- Left half of a body that slides onto a 20 V battery and carries a hinged lamp. Dry rooms; 50,000 a year.
- Datum: seam y 0, rails' underside z 0, hinge axis at x 0, z 24.
- Battery: rail edge 22.5 from seam, 2.8 thick; roof z 11.7; latch pocket x -80 to -73, up to z 14.5; end stop x -9.5.
- Right half: 3 mm screws at the hinge and (-86.2, 23.5); hinge socket 6.6 wide, its floor 2 past the seam; floor windows 9.4 wide at x -60 and -45, 10.9 to 14.4 past the seam.
- Lamp drum: bore radius 12.9, end at 9.3; its inner stop, radius 11 to 12.9, brings 2.2 N·m at 65° below +x. Three 1.3 leads pass through.
- Board: 1.6 thick, underside z 18.2, edge at 25.7, with notches 1.7 wide, in to 24.45, at x -67 and -35.5 for the housing's ribs. USB-A 13.1 x 5.7 at (-58.5, 23.1); USB-C 8.94 x 3.16 at (-44, 21.5); indicator 3 at (-70, 23); 2.6 N switch at (-77.9, 23.8), its tip 25.5 from the seam.
- Contact flange: 19 x 1.6, over a body 14.6 x 34, centre x -26.5, underside z 13.6.

Rails, ports and hinge features all point sideways, so I mould this half in PC-ABS along the hinge axis, with 2 mm main walls and 0.5° draft.

A 6.2 mm post runs 2 mm past the seam into the right half's socket. The screw clamps post to socket and leaves the drum free. The drum turns on a collar of 12.8 mm radius. An arc of the collar runs on as the stop: 2.2 N·m at 12 mm is 183 N, which bends its root at about 30 MPa.

Two hooks, 8.8 mm wide, reach 14 mm past the seam into the floor windows. They hold the halves together near the rails, where the battery prises them apart. The backs of their barbs are undercut by 0.85 mm and can't release along the hinge axis, so the mould needs a slide there that draws down.

The button is a pad on a 0.9 mm arm, freed by a 0.7 mm slit, with a 1.6 mm pin behind it for the switch. Port openings clear their sockets by 0.2 mm a side. A fork with a 1 mm gap pinches the 1.3 mm leads, so that the lamp's movement doesn't pull on the board.

The model, in build123d:

```python
"""Left housing."""

from functools import cache
from math import cos, radians, sin
from build123d import *

WALL, RIB, DRAFT, PLAY = 2, 1.2, 0.5, 0.2
FRONT, REAR, HALF, TOP, HINGE_Z = -91, -7.5, 28.5, 31.5, 24
STEP_TOP, STEP_FOOT, LEDGE = -38.5, -31.5, HINGE_Z - 0.3
CHIN, HEEL, NOSE_HALF, NOSE_CUT, EDGE = 17, -73, 22, 6, 1.5
PAD_FRONT, PAD_KNEE, PAD_FOOT, PAD_HALF, PAD_TOP = -77.5, -29, -20, 18, 33.5
SKIRT_REAR, SKIRT_HALF, SKIRT_R, SKIRT_RIM, SKIRT_STEP = -9, 36.5, 12, 2, 4.5
BULGE_HALF, BULGE_TOP, CREASE = 33, 8.5, 15
PANEL_Y, PANEL = 28, [(-84, 17), (-29.5, 17), (-41, 29), (-82.5, 29)]
BARREL_R, BARREL_IN, BARREL_OUT = 14.5, 9.5, 27.5
DISH_R, DISH_FLAT, DISH_Y, DISH_BLEND = 11.5, 8, 25.5, 2
RAIL_Y, RAIL_TOP, RAIL_LEAD, CHANNEL_TOP, FLOOR = 22.5, 2.8, 1.5, 11.7, 13.4
LATCH_X, LATCH_LONG, LATCH_TOP = -80, 7, 14.5
END_SCREW = (-86.2, 23.5)
PILOT_3 = 2.4
CLAMP_X, CLAMP_Y, CLAMP_Z, LEAD_D, PINCH = -25, 20, 19, 1.3, 1
TONGUE_T = 1
TONGUE_LONG = 1.2
SNAP_XS, SNAP_WIDE, SNAP_T, SNAP_Z, SNAP_LONG, SNAP_TIP, BARB = (-60, -45), 9, 1.5, 12.9, 11, 14, 0.85
DRUM_BORE = 12.9
COLLAR = 2.5
COLLAR_BORE = 11.2
RUN = 0.1
POST_D = 6.2
POST_END = 2
LEFT_STOP = -65
LEFT_DOG_ARC = 45
BOARD_HALF = 25.7
BOARD_Z = 18.2
BOARD_T = 1.6
BOARD_TOP = BOARD_Z + BOARD_T
BOARD_RIBS = (-67, -35.5)
RIB_Y = 22
KEY_Y = 24.6
USB_A = (-58.5, BOARD_TOP + 3.3)
USB_A_SHELL = (13.1, 5.7)
USB_C, USB_C_SHELL, USB_C_Y = (-44, BOARD_TOP + 1.65), (8.94, 3.16), 26.9  # USB Type-C receptacle
INDICATOR = (-70, 23)
BUTTON_FRONT, BUTTON_REAR, BUTTON_ROOT, BUTTON_LOW, BUTTON_HIGH, ARM_TOP = -81.5, -75, -72.5, 20, 26, 28.5
BUTTON, SLIT = ((BUTTON_FRONT + BUTTON_REAR) / 2, (BUTTON_LOW + BUTTON_HIGH) / 2), 0.7
ARM_T, PIN_D, PIN_GAP = 0.9, 1.6, 0.1  # the arm gives about 0.7 mm a newton, so 0.3 of tolerance neither holds the switch on nor puts it out of reach
PLUNGER_Y = 25.5
BLOCK_X, BLOCK_Z, BLOCK_LONG, BLOCK_HALF, FLANGE, FLANGE_T = -26.5, FLOOR + PLAY, 14.6, 17, 2.2, 1.6
SIDE = Plane.XZ  # extrudes from the seam toward the left wall
HINGE = SIDE.shift_origin((0, 0, HINGE_Z))
AXIAL = Plane((0, 0, HINGE_Z), x_dir=(1, 0, 0), z_dir=(0, 0, -1))  # radius, and depth from the seam
CUT, KEEP = Mode.SUBTRACT, Mode.INTERSECT


def pull(sketch, plane, depth, taper, mode):
    """Extrudes a sketch, backward if depth is negative; its walls lean in by taper."""
    for solid in extrude(sketch.sketch, depth, dir=plane.z_dir, mode=Mode.PRIVATE).solids():
        walls = [face for face in solid.faces() if abs(face.normal_at().dot(plane.z_dir)) < 0.5]
        add(solid.draft(walls, plane if depth > 0 else plane.reverse(), taper) if taper else solid, mode=mode)


def prism(plane, outline, depth, taper=0, mode=Mode.ADD, radius=0):
    with BuildSketch(plane) as sketch:
        Polygon(*outline, align=None)
        if radius:
            fillet(sketch.vertices(), radius)
    pull(sketch, plane, depth, taper, mode)


def rods(plane, places, d, depth, taper=0, mode=Mode.ADD):
    with BuildSketch(plane) as sketch, Locations(*places):
        Circle(d / 2)
    pull(sketch, plane, depth, taper, mode)


def turned(plane, profile, mode=Mode.ADD):
    """Revolves (radius, height) about the plane's y axis."""
    with BuildSketch(plane) as sketch:
        Polygon(*profile, align=None)
    revolve(sketch.sketch, Axis(plane.origin, plane.y_dir), mode=mode)


def level(z):
    return Plane.XY.offset(z)


def span(x0, x1, y0, y1):
    return [(x0, y0), (x1, y0), (x1, y1), (x0, y1)]


def around(centre, wide, high):
    x, y = centre
    return span(x - wide / 2, x + wide / 2, y - high / 2, y + high / 2)


def sector(start, arc):
    """A wedge about the origin that reaches past the barrel."""
    return [(0, 0), *[(2 * BARREL_R * cos(radians(a)), 2 * BARREL_R * sin(radians(a))) for a in (start, start + arc)]]


def inset(outline, by):
    with BuildSketch() as sketch:
        Polygon(*outline, align=None)
        offset(amount=-by, kind=Kind.INTERSECTION)
    return [tuple(edge @ 0)[:2] for edge in sketch.wire().order_edges()]


def cut_nose(inward=0):
    """Takes off the front corner."""
    x, y, run = FRONT + inward, -NOSE_HALF, HALF - NOSE_HALF
    prism(level(-1), [(x - NOSE_CUT, y + run), (x + 3 * NOSE_CUT, y - 3 * run), (x - NOSE_CUT, y - 3 * run)], PAD_TOP + 1, mode=CUT)


@cache
def housing_skin():
    """The outside of a housing half, on the left of the seam."""
    with BuildPart() as skin:
        # Body, with a chamfer round its top
        prism(SIDE, [(HEEL, 0), (0, 0), (0, LEDGE), (STEP_FOOT, LEDGE), (STEP_TOP, TOP), (FRONT, TOP), (FRONT, CHIN)], HALF, DRAFT)
        prism(Plane.XY, [(5, 9), (REAR + 0.5, 9), (SKIRT_REAR, EDGE - HALF), (SKIRT_REAR - 10.5, -HALF - 2 * EDGE), (SKIRT_REAR - 10.5, -50), (5, -50)],
              TOP, mode=CUT, radius=3)
        cut_nose()
        chamfer([edge for edge in skin.edges() if edge.bounding_box().min.Z > LEDGE - 1 and edge.center().Y < -1 and edge.center().X < -BARREL_R
                 and (edge.center().Y < 0.1 - HALF or edge.center().X < FRONT + NOSE_CUT)], EDGE)
        fillet([edge for edge in skin.edges() if edge.center().Z > CHIN + 1 and edge.center().Y < -0.5 and edge.center().X < -BARREL_R], 1)
        # Skirt over the battery's rails
        with BuildPart() as skirt:
            for z, half in ((0, SKIRT_HALF), (SKIRT_RIM, SKIRT_HALF), (SKIRT_STEP, BULGE_HALF), (CREASE, BULGE_HALF)):
                with BuildSketch(level(z)), Locations((SKIRT_REAR - 60, 0)):
                    RectangleRounded(120 - 2 * (SKIRT_HALF - half), 2 * half, SKIRT_R - SKIRT_HALF + half)
            loft(ruled=True)
            fillet(skirt.edges().filter_by(lambda edge: min(abs(edge.center().Z - z) for z in (SKIRT_RIM, SKIRT_STEP)) < 0.01), 1)
            prism(Plane.YZ.offset(FRONT), [(-HALF, CREASE), (-BULGE_HALF, BULGE_TOP), (-SKIRT_HALF, BULGE_TOP), (-SKIRT_HALF, CREASE)], -FRONT, mode=CUT)
            prism(SIDE, [(HEEL, 0), (0, 0), (0, LEDGE), (FRONT, LEDGE), (FRONT, CHIN)], SKIRT_HALF + 1, DRAFT, KEEP)
            cut_nose()
        # Raised pad that the head folds over
        with BuildPart() as pad:
            prism(SIDE, [(PAD_FRONT, 20), (PAD_FOOT, 20), (PAD_FOOT, LEDGE - 0.5), (PAD_KNEE, PAD_TOP), (PAD_FRONT, PAD_TOP)], PAD_HALF, DRAFT)
            fillet(pad.edges().filter_by(lambda edge: abs(edge.center().X - PAD_KNEE) < 1), 6)
            fillet(pad.edges().group_by(Axis.Y)[0].sort_by(Axis.X)[0], 3)
            fillet([edge for edge in pad.edges() if edge.center().Y < -1 and edge.bounding_box().min.Z > 21], 0.8)
        # Barrel on its gusset, with a dished end
        turned(AXIAL, [(BARREL_R - PLAY, BARREL_OUT), (BARREL_R + 4, HALF + 1), (0, HALF + 1), (0, BARREL_OUT)], CUT)
        prism(SIDE, [(SKIRT_REAR - 1, 9.7), (-4.5, 10.5), (SKIRT_REAR - 1, 16)], BARREL_OUT - 0.5, DRAFT)
        turned(AXIAL, [(0, 0), (BARREL_R + 0.1, 0), (BARREL_R - 0.15, BARREL_OUT - 0.4), (BARREL_R - 0.55, BARREL_OUT), (0, BARREL_OUT)])
        turned(AXIAL, [(0, DISH_Y), (DISH_FLAT, DISH_Y), (DISH_R, BARREL_OUT), (0, BARREL_OUT)], CUT)
        fillet(skin.edges(Select.LAST).filter_by(GeomType.CIRCLE), DISH_BLEND)
    return skin.part


def hook(way):
    """Corners of the groove that takes one edge of the contact block's flange"""
    tip, under = BLOCK_X - way * (BLOCK_LONG / 2 + 2 * PLAY), BLOCK_Z + FLANGE_T + 0.25
    root = BLOCK_X - way * (BLOCK_LONG / 2 + FLANGE + 0.3)
    return [(root - way * RIB, FLOOR), (root - way * RIB, under + RIB), (tip, under + RIB), (tip, under), (root, under), (root, FLOOR)][::way]


@cache
def housing_room():
    """The hollow of a housing half: bay for the board, channel for the battery, space for the drum"""
    roof, shelf, pad_roof, wall_y, inner = TOP - WALL, LEDGE - WALL, PAD_TOP - WALL, HALF - WALL, BULGE_HALF - WALL
    latch_end, floor_t = LATCH_X + LATCH_LONG, FLOOR - CHANNEL_TOP
    with BuildPart() as room:
        prism(SIDE, [(FRONT + WALL, roof), (FRONT + WALL, CHIN + 1), (HEEL - 11, FLOOR),
                     (LATCH_X - floor_t, FLOOR), (LATCH_X - floor_t, LATCH_TOP + floor_t), (latch_end + 0.7, LATCH_TOP + floor_t), (latch_end + 3.5, FLOOR),
                     *hook(1), *hook(-1), (SKIRT_REAR, FLOOR), (SKIRT_REAR, shelf), (STEP_FOOT - 1, shelf), (STEP_TOP - 1, roof)], wall_y, DRAFT, radius=0.4)
        prism(SIDE, [(PAD_FRONT + WALL, 20), (PAD_FOOT - 1.3, 20), (PAD_FOOT - 1.3, shelf - 0.3), (PAD_KNEE - 0.3, pad_roof - 1.2),
                     (PAD_KNEE - 2.5, pad_roof), (PAD_FRONT + WALL, pad_roof)], PAD_HALF - WALL, DRAFT, radius=0.5)
        cut_nose(1.35 * WALL)
        turned(AXIAL, [(0, 0), (BARREL_R - 0.3, 0), (BARREL_R, wall_y - 1.5), (BARREL_R + 3, wall_y + PLAY), (0, wall_y + PLAY)], CUT)
        # Ribs with a flared slot for the board's edge
        slot_top = BOARD_TOP + PLAY
        for x in BOARD_RIBS:
            prism(SIDE.offset(RIB_Y), span(x - RIB / 2, x + RIB / 2, FLOOR - 1, TOP), HALF - RIB_Y, -DRAFT, CUT)
            prism(Plane.YZ.offset(x - RIB), [(-KEY_Y, BOARD_Z), (-RIB_Y - 1.2, BOARD_Z), (-RIB_Y, BOARD_Z - 1), (-RIB_Y, slot_top + 1),
                                             (-RIB_Y - 1.2, slot_top), (-KEY_Y, slot_top)], 2 * RIB)
        # Battery channel with its rail, the latch's recess, and the opening for the contact block
        with BuildPart():
            prism(Plane.YZ.offset(FRONT), [(0, -1), (-RAIL_Y, -1), (-RAIL_Y, RAIL_TOP), (-inner, RAIL_TOP + 0.1), (-inner, BULGE_TOP - 0.6),
                                           (-HALF, CHANNEL_TOP - 0.25), (0, CHANNEL_TOP)], -FRONT)
            prism(level(-1), [(FRONT, 0), (REAR - WALL, 0), (SKIRT_REAR - WALL, -25), (SKIRT_REAR - 5.5, -27), (SKIRT_REAR - 7.5, -29.5),
                              (SKIRT_REAR - 11, -inner), (FRONT, -inner)], TOP, mode=KEEP)
        # Lead-in at the rail's tip, on top and inside
        start, end = HEEL - 6, HEEL + 6
        prism(SIDE.offset(RAIL_Y - 1), [(start, RAIL_TOP - 2 * RAIL_LEAD + 0.5), (end, RAIL_TOP + 0.5), (start, RAIL_TOP + 0.5)], inner - RAIL_Y + 1, DRAFT)
        prism(level(-1), [(start, -RAIL_Y - 2 * RAIL_LEAD), (end, 0.5 - RAIL_Y), (start, 0.5 - RAIL_Y)], RAIL_TOP + 2)
        prism(SIDE, [(LATCH_X, LATCH_TOP - 4.5), (latch_end + 4.5, LATCH_TOP - 4.5), (latch_end, LATCH_TOP), (LATCH_X, LATCH_TOP)], wall_y, DRAFT, radius=0.5)
        prism(SIDE, around((BLOCK_X, FLOOR - 1), BLOCK_LONG + 3 * PLAY, 4), BLOCK_HALF + PLAY, DRAFT)
        rods(HINGE, [(0, 0)], 2 * BARREL_R + 1, BARREL_IN, DRAFT)
    return room.part


TONGUES = [(FRONT + WALL + 1, PAD_FRONT, TOP - WALL), (PAD_FRONT + WALL + 1, PAD_KNEE - 4, PAD_TOP - WALL)]
REAR_TONGUE = (REAR - WALL, REAR - WALL + TONGUE_T, 2, 9)  # from x, to x, from z, to z


@cache
def left_skin():
    with BuildPart() as skin:
        add(housing_skin())
        # Sunk panel, the button's raised face, and the well for a USB-C plug
        prism(SIDE.offset(PANEL_Y), PANEL, 1, -30, CUT, radius=1)
        prism(SIDE.offset(PANEL_Y), inset(span(BUTTON_FRONT, BUTTON_REAR, BUTTON_LOW, BUTTON_HIGH), 0.6), HALF - PANEL_Y, 30, radius=1.1)
        prism(SIDE.offset(USB_C_Y), around(USB_C, 12.4, 6.5), PANEL_Y - USB_C_Y, -15, CUT, radius=2.6)
    return skin.part


wall = SIDE.offset(BOARD_HALF)
with BuildPart() as left:
    add(left_skin())
    # Screw boss, backing for the USB-C well, and a fork that pinches the lamp's leads
    with BuildPart(mode=CUT):
        add(housing_room())
        rods(SIDE, [END_SCREW], 6, HALF, -DRAFT, CUT)
        prism(SIDE, around((END_SCREW[0] - 2, END_SCREW[1]), 4, 2.4), HALF, -DRAFT, CUT)
        prism(wall.offset(PLAY), around(USB_C, 14.8, 8.8), WALL, mode=CUT, radius=3)
        for low, high in ((FLOOR - 1, CLAMP_Z - PINCH / 2), (CLAMP_Z + PINCH / 2, LEDGE)):
            prism(SIDE.offset(CLAMP_Y), span(CLAMP_X - RIB / 2, CLAMP_X + RIB / 2, low, high), HALF - CLAMP_Y, -DRAFT, CUT)
    prism(Plane.YZ.offset(CLAMP_X - RIB), [(-CLAMP_Y, CLAMP_Z - LEAD_D), (-CLAMP_Y, CLAMP_Z + LEAD_D), (-CLAMP_Y - 2, CLAMP_Z)], 2 * RIB, mode=CUT)
    rods(SIDE, [END_SCREW], PILOT_3, NOSE_HALF + 1, DRAFT, CUT)
    for x0, x1, z in TONGUES:
        prism(SIDE, span(x0, x1, z, z + TONGUE_T), -TONGUE_LONG)
    prism(SIDE, span(*REAR_TONGUE), -TONGUE_LONG)
    # Snap hooks, each on a strip that runs back to the wall
    barb = SNAP_Z - BARB
    for x in SNAP_XS:
        with BuildPart():
            prism(SIDE.offset(-SNAP_TIP), span(x - SNAP_WIDE / 2 + 0.1, x + SNAP_WIDE / 2 - 0.1, barb - 1, SNAP_Z + SNAP_T - 0.1), SNAP_TIP + HALF - 1.5, -DRAFT)
            prism(Plane.YZ.offset(x - SNAP_WIDE), [(-HALF, SNAP_Z), (SNAP_LONG, SNAP_Z), (SNAP_LONG, barb), (SNAP_LONG + 0.6, barb), (SNAP_TIP, SNAP_Z + 0.2),
                                                   (SNAP_TIP, CREASE), (-HALF, CREASE)], 2 * SNAP_WIDE, mode=KEEP)
    # Collar that the drum turns on, its arc that runs on as the left open stop, the barrel's hollow, and the way for the leads
    mouth = HINGE.offset(BARREL_IN)
    with BuildPart():
        prism(mouth, sector(LEFT_STOP - LEFT_DOG_ARC, LEFT_DOG_ARC), -BARREL_IN, DRAFT)
        rods(mouth, [(0, 0)], 2 * BARREL_R, -COLLAR)
        rods(mouth, [(0, 0)], 2 * (DRUM_BORE - RUN), -BARREL_IN, DRAFT, KEEP)
    turned(AXIAL, [(0, 0), (COLLAR_BORE + 0.05, 0), (COLLAR_BORE - 0.2, BARREL_OUT - 2.3), (DISH_FLAT, DISH_Y - 1.8), (0, DISH_Y - 1.8)], CUT)
    prism(SIDE, span(-BARREL_R, -4.5, FLOOR, CLAMP_Z + 1), DISH_Y - WALL, DRAFT, CUT)
    # Hinge post with its rib
    rods(HINGE.offset(-POST_END), [(0, 0)], POST_D, POST_END + DISH_Y - 1, -DRAFT)
    prism(HINGE, span(-RIB / 2, RIB / 2, 0.7 - DRUM_BORE, 0), DISH_Y, -DRAFT)
    rods(HINGE.offset(-POST_END), [(0, 0)], PILOT_3, POST_END + DISH_Y - 2.5, DRAFT, CUT)
    # Ports, with a lead-in behind the two that the board's parts reach first
    for centre, (wide, high), radius in ((USB_A, USB_A_SHELL, 0.5), (USB_C, USB_C_SHELL, 1.4)):
        prism(wall, around(centre, wide + 2 * PLAY, high + 2 * PLAY), 3, mode=CUT, radius=radius)
    rods(wall, [INDICATOR], 3 + 2 * PLAY, 3, mode=CUT)
    behind = SIDE.offset(HALF - WALL + 0.6)
    prism(behind, around(USB_A, *[size + 2 * PLAY for size in USB_A_SHELL]), -0.7, -30, CUT, radius=0.5)
    rods(behind, [INDICATOR], 3 + 2 * PLAY, -0.7, -30, CUT)
    # Button: a thinned tab, freed by a slit, with a pin behind its middle
    prism(wall, span(BUTTON_FRONT - 0.5, BUTTON_ROOT, BUTTON_LOW - 0.5, ARM_TOP + 0.5), PANEL_Y - ARM_T - BOARD_HALF, mode=CUT, radius=0.5)
    with BuildSketch(wall):
        with BuildLine():
            FilletPolyline((BUTTON_ROOT, ARM_TOP), (BUTTON_FRONT, ARM_TOP), (BUTTON_FRONT, BUTTON_LOW), (BUTTON_REAR, BUTTON_LOW), (BUTTON_REAR, BUTTON_HIGH), radius=1.7)
            offset(amount=SLIT / 2)
        make_face()
        SlotCenterPoint((BUTTON_REAR + 0.4, BUTTON_HIGH), (BUTTON_ROOT, BUTTON_HIGH), SLIT)
    extrude(amount=4, mode=CUT)
    rods(SIDE.offset(PLUNGER_Y + PIN_GAP), [BUTTON], PIN_D, PANEL_Y - PLUNGER_Y - 0.5)

result = left.part
```
